Half of a closed box for a toy's flywheel motor. Three parallel axes lie in one line, 19.8 mm apart. Distances along them in mm from the toy's centre plane; this half is on the left and a cover closes it at 7.

- First axis: a 3 mm axle, which passes through. Its gear, 33.2 across, has its left face at -5.5.
- Middle: a fixed 2 x 14 dowel, carrying a double gear, 33.2 across, with its left end at -5.8.
- Third: a 2 mm flywheel shaft, ends at ±8.4. Its pinion's left face is at -1.5; a 31 mm disc lies at 3.2 to 5.2.
- The cover's lip enters 2.5 deep, 17.1 in radius about the end axes.
- The box sits in a pocket 17.6 wide, whose floor lies 18.8 below the axes; that floor and ribs above the box take its torque.
- Tooth load up to 14 N; the flywheel turns at about 6,700 rpm.
- Dusty play; grease inside.
- 100,000 a year.

This half fixes the gear centres, so all three holes belong in one moulding. It is ABS, which glues to its cover and shrinks little. The outline follows the gears, 18.6 mm in radius at both ends, with a 1.4 mm wall and 0.6° of draft. That leaves over 0.4 mm round the gear tips.

The axle runs in a 3.15 mm hole and the flywheel shaft in a 2.15 mm one, moulded straight into the plastic. The flywheel's boss rises to -1.7, which gives its fast shaft 6.7 mm of bearing. A 1.3 mm thrust boss keeps the axle gear's web off the wall, so only a small ring rubs.

The dowel presses into a blind 1.97 mm hole whose floor sets its depth. With 1 mm of wall left outside, the dowel sits just 1.4 mm deep. That is short, and the dowel relies on the cover for its other end.

The model, in FreeCAD:

```python
"""Gearbox case."""

import math

import FreeCAD as App
import Part
from FreeCAD import Vector

WALL = 1.4
DRAFT = 1
FINE_DRAFT = 0.6
PLAY = 0.2
AXLE_D = 3
MODULE = 0.6
WHEEL_TEETH = 54
PINION_TEETH = 12
CENTRES = MODULE * (WHEEL_TEETH + PINION_TEETH) / 2
SHAFT_D = 2
SHAFT_PLAY = 0.15
CASE_R = 18.6
CASE_IN = 7
CASE_HALF = 8.4
GEAR_X = -5.5
PINION_X = -1.5
PIN_X = -7.4
PIN_TIGHT = 0.03
PIN_BOSSES = (-6, 3.5)
SHAFT_BOSS_D = 4.6
SLEEVE_D = 5.2


def peg(y, z0, z1, d, angle=DRAFT):
    """A round boss from z0 to z1, narrowing by its draft."""
    height = z1 - z0
    end_r = d / 2 - height * math.tan(math.radians(angle))
    return Part.makeCone(d / 2, end_r, height, Vector(0, y, z0))


def case_form(r, z0, z1, angle=FINE_DRAFT):
    """The gearbox's outline about the gear pin, narrowing from z0 down to z1."""
    height = z0 - z1
    end_r = r - height * math.tan(math.radians(angle))
    section = Part.makePolygon([
        Vector(-r, -CENTRES, z0),
        Vector(r, -CENTRES, z0),
        Vector(end_r, -CENTRES, z1),
        Vector(-end_r, -CENTRES, z1),
        Vector(-r, -CENTRES, z0),
    ])
    middle = Part.Face(section).extrude(Vector(0, 2 * CENTRES, 0))
    # half a cone rounds each end
    end = Part.makeCone(end_r, r, height, Vector(0, CENTRES, z1), Vector(0, 0, 1), 180)
    other_end = end.rotated(Vector(0, 0, 0), Vector(0, 0, 1), 180)
    return middle.multiFuse([end, other_end]).removeSplitter()


def shaft_holes(pin_d, pin_half):
    """Bearings for the axle and the flywheel, and a blind hole for the gear pin."""
    return [Part.makeCylinder(d / 2, 2 * half, Vector(0, y, -half)) for y, half, d in (
        (CENTRES, CASE_HALF, AXLE_D + SHAFT_PLAY), (0, pin_half, pin_d), (-CENTRES, CASE_HALF, SHAFT_D + SHAFT_PLAY))]


case = case_form(CASE_R, CASE_IN, -CASE_HALF).cut(case_form(CASE_R - WALL, CASE_IN, -CASE_IN))
for y, end in ((0, PIN_BOSSES[0]), (-CENTRES, PINION_X - PLAY)):
    case = case.fuse(peg(y, -CASE_IN, end, SHAFT_BOSS_D))
case = case.fuse(peg(CENTRES, -CASE_IN, GEAR_X - PLAY, SLEEVE_D))  # thrust boss, which keeps the axle gear's web off the wall
for hole in shaft_holes(SHAFT_D - PIN_TIGHT, -PIN_X):
    case = case.cut(hole)

result = case.removeSplitter()
Part.show(result)
```
